A model globe's carrier has to turn slowly about a fixed vertical post, driven by a worm. Heights are from the gearbox's top plate. The post is 8.95 mm in diameter, with a 16.5 mm flange whose top is at 1.6 mm, and ends at 31.7 mm; a wheel turns just above, from 31.8 mm. The left-handed worm, module 0.5 and 6.5 mm pitch diameter, lies 13.25 mm to the side at 8.44 mm height, and its axis rises 4.5 degrees. Forty of its turns make one of the carrier. A fixed wire at 9.9 to 11.9 mm height reaches to 7.3 mm from the post's axis, to stop lifting. A steel arm 8.5 mm wide must be joined on above 12.5 mm. The globe may be pressed with 8 N, 39 mm off the axis. 200 are made yearly.

I make the bearing and the worm wheel one piece, so the carrier cannot slip on its gear. It is turned from phosphor bronze, which wears well against both a steel worm and a brass post. The 9 mm bore runs the full 29.7 mm length; the hand's 312 N·mm then loads its ends with only about 10.5 N.

The 40 teeth are 2.4 mm wide, centred at 8.44 mm. The worm's lead is 4.4 degrees and cancels its 4.5 degree rise, so plain upright teeth mesh with it and a straight hobbing pass cuts them. The wheel's top is at 9.64 mm, 0.3 mm below the wire. The body is 13 mm across and clears the wire's tip by 0.8 mm.

From 12.5 mm upward a milled flat, 5.5 mm from the axis and 6.9 mm wide, seats the arm for soldering. It leaves 1 mm of wall. The top is at 31.3 mm, 0.4 mm below the post's end, so the wheel above doesn't rub it even when the carrier is lifted. The wire lets the carrier lift 0.3 mm, and a top only 0.1 mm below the post's end would then reach 31.9 mm: it would strike the wheel, at 31.8 mm, before the wire stops it. The lower top, lifted, still stays 0.1 mm below the post's end.

The model, in CadQuery:

```python
"""Sleeve."""

import cadquery as cq
from math import acos, cos, degrees, pi, radians, sin, tan

END_PLAY = 0.1
MODULE, PRESSURE_ANGLE, BACKLASH = 0.5, 20, 0.06
SLEEVE_TEETH = 40
LAY_TEETH = 36
PINION_TEETH = 20
IDLER_TEETH = 24
LAY_WORM_D = 6.5
RISE = 4.5
SHAFT_DROP = 14
LAY_X = (SLEEVE_TEETH * MODULE + LAY_WORM_D) / 2
LAY_APART = (PINION_TEETH + 2 * IDLER_TEETH + LAY_TEETH) * MODULE / 2
LAY_ANGLE = degrees(acos(LAY_X / LAY_APART))
LAY_Y = LAY_APART * sin(radians(LAY_ANGLE))
SLEEVE_WHEEL_Z = LAY_Y / cos(radians(RISE)) - SHAFT_DROP
POST_D = 9
POST_FLANGE = 1.6
POST_TOP = 31.7
SLEEVE_D = 13
LIFT = 0.3  # the wire lets the carrier rise this far
SLEEVE_TOP = POST_TOP - END_PLAY - LIFT  # below the post's end even when lifted
SLEEVE_FLAT = 5.5
TILT_FOOT = 12.5


def polar(r, angle):
    return r * cos(radians(angle)), r * sin(radians(angle))


def stepped(start, *steps, bore, lead_in=0.2):
    """Revolves a bored shaft of (diameter, end) steps, chamfered at both ends."""
    points = [(bore / 2, start)]
    for d, end in steps:
        points += [(d / 2, points[-1][1]), (d / 2, end)]
    r0, r1 = points[1][0], points[-1][0]
    return (
        cq.Workplane("XZ")
        .polyline([
            (bore / 2, start), (r0 - lead_in, start), (r0, start + lead_in),
            *points[2:-1],
            (r1, end - lead_in), (r1 - lead_in, end), (bore / 2, end),
        ])
        .close()
        .revolve(360, (0, 0, 0), (0, 1, 0))
    )


def tip_d(n):
    return (n + 2) * MODULE


def half_tooth(n, r):
    """Half the angle of an involute tooth at radius r, in radians."""
    normal = radians(PRESSURE_ANGLE)
    slope = acos(min(n * MODULE / 2 * cos(normal) / r, 1))
    return pi / 2 / n + tan(normal) - normal - tan(slope) + slope


def tooth_gaps(n, z0, z1):
    """The gaps of a spur wheel that has a tooth on +x."""
    pitch = n * MODULE / 2
    radii = (pitch - 1.25 * MODULE, pitch, pitch + 1.05 * MODULE)
    flank = [polar(r, degrees(pi / n - half_tooth(n, r) + BACKLASH / 2 / pitch)) for r in radii]
    other = [(x, -y) for x, y in flank]
    gap = (
        cq.Workplane("XY", origin=(0, 0, z0))
        .moveTo(*flank[0])
        .threePointArc(flank[1], flank[2])
        .lineTo(pitch + 2 * MODULE, 0)
        .lineTo(*other[2])
        .threePointArc(other[1], other[0])
        .close()
        .extrude(z1 - z0)
        .val()
    )
    return cq.Workplane("XY").polarArray(0, 180 / n, 360, n).eachpoint(lambda loc: gap.moved(loc))


SLEEVE_WHEEL = (SLEEVE_WHEEL_Z - 1.2, SLEEVE_WHEEL_Z + 1.2)

sleeve = stepped(
    POST_FLANGE,
    (SLEEVE_D, SLEEVE_WHEEL[0]),
    (tip_d(SLEEVE_TEETH), SLEEVE_WHEEL[1]),
    (SLEEVE_D, 28.7),
    (SLEEVE_D - 0.5, 29.2),
    (SLEEVE_D, SLEEVE_TOP),
    bore=POST_D,
)
sleeve = sleeve.cut(tooth_gaps(SLEEVE_TEETH, *SLEEVE_WHEEL))
sleeve = sleeve.cut(
    cq.Workplane("XY", origin=(SLEEVE_FLAT, 0, TILT_FOOT))
    .box(2, SLEEVE_D, 25, centered=(False, True, False))
)

result = sleeve
```
